Please design the front wall of a humanoid's torso frame, which also carries its electronics. Ten a year.

Heights are from the waist plate's underside, x from the middle toward the robot's left. The 6 mm side walls have M3 threads at x = ±119, heights 62, 112 and 162. The deck's top is at 42, the roof at 203.

Behind the wall, with both boards 1.6 mm thick and held on 5 mm spacers by M3 x 10 screws:
- power board, M3 at x = -110, -38 and 34, heights 52, 125 and 182, and at (0, 182)
- control board, M3 at x = 45 and 109, heights 60 and 116
- brake resistor, 62 x 30 mm, rated for a lasting 50 W and taking 300 W in bursts (about 100 J each time the robot folds), M3 at x = 53 and 107, height 142

In front: four posts for the chest shell at x = ±85, heights 86 and 168, each pulled with about 15 N. The lithium battery packs stand 12.5 mm in front of the side walls' front edges, from x = -66 to 66 and up to height 152.

Battery plugs enter the power board from the front, at x = -52, -22, 0 and 22, height 170.

Everything mounts on one plane, so a flat sheet does the job: 4 mm 6061-T6, laser-cut, then drilled and tapped in a jig. Four millimetres give the M3 board screws nearly seven turns of thread, and no nuts are needed behind the boards.

The plate is 246 x 146 mm and closes the frame between the side walls. Two upper windows, from height 130 to 178, open the way to the four battery sockets. The 10 mm web between them, at x = -38, joins the power board's middle screws at heights 125 and 182. Further windows take out weight between the screw points.

Where the brake resistor sits, the sheet stays whole, so that the metal spreads its heat. At this length the edges are broken with a chamfer mill before anodising.

One fold's 100 J warms the 230 g sheet by only half a degree, but a lasting 50 W is too much for it. Its two faces have 430 cm² left between the windows and shed about 0.43 W/K, so it would warm by some 115 K, 8.5 mm from a battery pack that bears about 60 °C. So a thermistor is bonded to its back at x = 46 and height 142, in the 7 mm between the resistor's foot and the window. The control board's designer is asked for a two-pin input for it, and for a stop that brings the robot to rest at 55 °C, or if the thermistor's lead breaks: a robot at rest has nothing to brake. Until thermistor and stop both work, nothing limits the sheet's temperature, and the plate must not be used. From 25 °C that leaves the sheet 30 K, or 13 W on average, which is a fold every eight seconds; a robot that keeps folding faster will have to pause.

The part in CadQuery (millimetres):

```python
"""Board plate, laid flat: y is the height above the waist plate's underside, and +z looks to the robot's front."""

import cadquery as cq


def grid(us, vs):
    return [(u, v) for u in us for v in vs]


def both(size):
    return -size, size


CHEEK = 4
PLATE = 6
CLEAR = {2: 2.4, 2.5: 2.9, 3: 3.4, 4: 4.5, 5: 5.5}
POST = 30
DECK = 2 * PLATE + POST
FRAME_X = 122
FRAME_TOP = 203
SIDE_X = FRAME_X - PLATE / 2
FRAME_COLUMN = (62, 112, 162)
CHEST_POSTS = grid(both(85), (86, 168))
RESISTOR_AT = (80, 142)  # a thermistor is bonded beside it, at (46, 142) on the back
RESISTOR_SCREWS = grid(both(27), (0,))
POWER_HOLES = [*grid((-72, 0, 72), (-65, 8, 65)), (-38, 65)]
POWER_AT = (-38, 117)
CONTROL_HOLES = grid(both(32), both(28))
CONTROL_AT = (77, 88)


def panel(u0, u1, v0, v1, thickness, radius=3):
    return (
        cq.Workplane("XY")
        .center((u0 + u1) / 2, (v0 + v1) / 2)
        .box(u1 - u0, v1 - v0, thickness)
        .edges("|Z")
        .fillet(radius)
    )


def shifted(spots, by):
    return [(u + by[0], v + by[1]) for u, v in spots]


piece = panel(*both(FRAME_X + 1), DECK + 1, FRAME_TOP - 14, CHEEK)

for u0, u1, v0, v1, radius in [
    (-74, -43, 130, 178, 3),
    (-33, 42, 130, 178, 3),
    (-74, -43, 52, 120, 5),
    (-33, 29, 52, 120, 5),
    (40, 74, 66, 110, 5),
    (-112, -82, 131, 156, 5),
    (-112, -82, 98, 119, 5),
]:
    piece = piece.cut(panel(u0, u1, v0, v1, 60, radius))

result = (
    piece.faces(">Z")
    .workplane(origin=(0, 0, 0))
    .pushPoints(grid(both(SIDE_X), FRAME_COLUMN) + CHEST_POSTS)
    .hole(CLEAR[3])
    .pushPoints([(POWER_AT[0] - x, POWER_AT[1] + z) for x, z in POWER_HOLES])
    .hole(3)
    .pushPoints(shifted(CONTROL_HOLES, CONTROL_AT) + shifted(RESISTOR_SCREWS, RESISTOR_AT))
    .hole(3)
)
```
